We need the flexible toothed cup of a 50:1 strain wave reducer, 1,500 a year. Distances start at its seat on the output flange. That flange has a 16 mm recess, 2 mm deep, six M2.5 threads on an 11.4 mm circle that take 3 mm of screw, and a 2 mm coiled pin midway between two of them, standing up 2.4 mm. At the open end an oval ball bearing, 27 mm outside when round, sits from 16.6 to 20.6 mm and springs the cup out by 0.28 mm at two opposite places, twice per turn at 3,500 rpm. There the cup meshes with a fixed ring of 102 teeth, module 0.28, tip circle 28.37 mm. The bearing is pushed in from the open end, with a lead-in of 0.25 mm of its own. Peak torque is 8.3 N m. The cup must be removable and must not fail by fatigue.

Two teeth fewer than the ring gives 100 teeth and 50:1. The steel is 42CrMo4 for fatigue strength. The blank is turned and the teeth broached while it is solid; then it is hollowed, since a 0.28 mm rim couldn't stand the cut.

Wall and floor are 0.2 mm. Peak torque shears the floor beside the boss fillet by 8,300 / (2π x 8.8² x 0.2) = 85 MPa. The teeth are 0.39 mm deep with wide round roots, and at full height 4 mm long, no more than the width of the bearing behind them. Bending to the oval gives the rim about 130 MPa before the notch effect, so fatigue at the roots still has to be tested.

The mouth's 0.14 mm lead-in and the bearing's 0.25 together exceed the 0.28 mm wave. The boss, 16.01 mm and 3 mm thick, presses into the recess. An M6 thread in its middle takes a jacking screw.

The part in CadQuery (millimetres):

```python
"""Flexspline L. The cup. Its boss is pressed into the output flange over a spring pin, and screwed down."""

from math import atan2, cos, degrees, radians, sin, sqrt
import cadquery as cq

CUP_TEETH = 100
CUP_DEPTH, CUP_ROOT_RADIUS, CUP_FLANK_ANGLE = 1.4, 0.8, 11
TIP_RADIUS = 0.4
TOPPING = 0.02  # mm that the broaches take off the blanks' tips
PRESS = 0.01  # the cup's boss in the output flange: light and graded
PIN_OVER = 0.05
CLEARANCE = {1.6: 1.8, 2: 2.2, 2.5: 2.7}

edge = 0.4  # lead-in chamfers
# gears
module = 0.28
cup_overhang = 0.5  # the mouth before the bearing's face
cup_lead_in = (0.14, 0.6)  # across and along
cup_bore = 27  # a sliding fit without play on the flexible bearing, graded
cup_rim = 0.28  # under the teeth
cup_wall = 0.2  # wall and diaphragm
cup_corner = 0.8
cup_floor = 16.5
boss_d = 16
boss_t = 3
jack_thread = 6  # a screw in it pushes the cup off the flange
cup_screws = 6
cup_screw = 2.5
cup_pin = 2  # ISO 8750, between two screws
cup_circle = 11.4
# wave generator
cam_front = 1.2
cam_proud = 0.1  # before the bearing's face
wave_w = 4

wave_middle = cam_front - cam_proud - wave_w / 2
cup_root = cup_bore + 2 * cup_rim
cup_tip = cup_root + 2 * CUP_DEPTH * module
teeth_from = cup_floor + wave_middle - wave_w / 2  # the teeth bear only where the bearing backs them
teeth_to = teeth_from + wave_w
cup_length = teeth_to + cup_overhang
cup_pin_angle = 180 / cup_screws
cup_pin_hole = cup_pin + PIN_OVER


def polar(r, angle):
    return r * cos(radians(angle)), r * sin(radians(angle))


def tooth_gap():
    """Edges of one gap, about +X: a root arc, two straight flanks and two tip arcs, all tangent."""
    root_r, tip_r = CUP_ROOT_RADIUS * module, TIP_RADIUS * module
    x, y = polar(1, CUP_FLANK_ANGLE)
    along, across = cq.Vector(x, y), cq.Vector(-y, x)
    foot = cq.Vector(cup_root / 2 + root_r, 0) + across * root_r
    beside = foot + across * tip_r
    flank = sqrt((cup_tip / 2 - tip_r) ** 2 - beside.dot(across) ** 2) - beside.dot(along)
    shoulder, crest = foot + along * flank, (beside + along * flank).normalized() * (cup_tip / 2)
    half = [cq.Edge.makeLine(foot, shoulder), cq.Edge.makeTangentArc(shoulder, along, crest)]
    root = cq.Edge.makeThreePointArc(cq.Vector(foot.x, -foot.y), cq.Vector(cup_root / 2, 0), foot)
    return [*half, *(e.mirror("XZ") for e in half), root], crest


def cup_outline():
    """A tooth stands on +X."""
    gap, crest = tooth_gap()
    pitch = 360 / CUP_TEETH
    next_crest = polar(cup_tip / 2, pitch - degrees(atan2(crest.y, crest.x)))
    land = cq.Edge.makeLine(crest, cq.Vector(*next_crest))
    return cq.Wire.assembleEdges(
        [
            e.rotate(cq.Vector(0, 0, 0), cq.Vector(0, 0, 1), (k + 0.5) * pitch)
            for k in range(CUP_TEETH)
            for e in (*gap, land)
        ]
    )


# z = 0 on the floor of the cup. The teeth slope away at both ends, and the mouth has a lead-in for the bearing
bore_r, boss_r, wall_r = cup_bore / 2, (boss_d + PRESS) / 2, cup_bore / 2 + cup_wall
blank_r, run_out = cup_tip / 2 + TOPPING, cup_tip - cup_root
outer_corner = cup_corner + cup_wall

blank = (
    cq.Workplane("XZ")
    .moveTo(jack_thread / 2, -boss_t)
    .lineTo(boss_r - edge, -boss_t)
    .lineTo(boss_r, -boss_t + edge)
    .lineTo(boss_r, -cup_wall - cup_corner)
    .tangentArcPoint((boss_r + cup_corner, -cup_wall), relative=False)
    .lineTo(wall_r - outer_corner, -cup_wall)
    .tangentArcPoint((wall_r, -cup_wall + outer_corner), relative=False)
    .lineTo(wall_r, teeth_from - run_out)
    .lineTo(blank_r, teeth_from)
    .lineTo(blank_r, teeth_to)
    .lineTo((cup_root + run_out / 4) / 2, cup_length)
    .lineTo(bore_r + cup_lead_in[0], cup_length)
    .lineTo(bore_r, cup_length - cup_lead_in[1])
    .lineTo(bore_r, cup_corner)
    .tangentArcPoint((bore_r - cup_corner, 0), relative=False)
    .lineTo(jack_thread / 2, 0)
    .close()
    .revolve(360, (0, 0, 0), (0, 1, 0))
)

# In the unit the bearing springs the mouth oval: the teeth then stand a module deep in the ring at both
# crests, and clear it between them. The oval runs round the cup with the cam, so the cup is drawn as it is cut
toothed = cq.Workplane("XY").add(cup_outline()).toPending().extrude(cup_length)
broach = cq.Workplane("XY").circle(blank_r + 1).extrude(cup_length).cut(toothed)

screw_holes = (
    cq.Workplane("XY", origin=(0, 0, -boss_t))
    .polarArray(cup_circle / 2, 0, 360, cup_screws)
    .circle(CLEARANCE[cup_screw] / 2)
    .extrude(boss_t)
)
pin_hole = (  # for the spring pin
    cq.Workplane("XY", origin=(0, 0, -boss_t))
    .pushPoints([polar(cup_circle / 2, cup_pin_angle)])
    .circle(cup_pin_hole / 2)
    .extrude(boss_t)
)

result = blank.cut(broach).cut(screw_holes).cut(pin_hole)
```
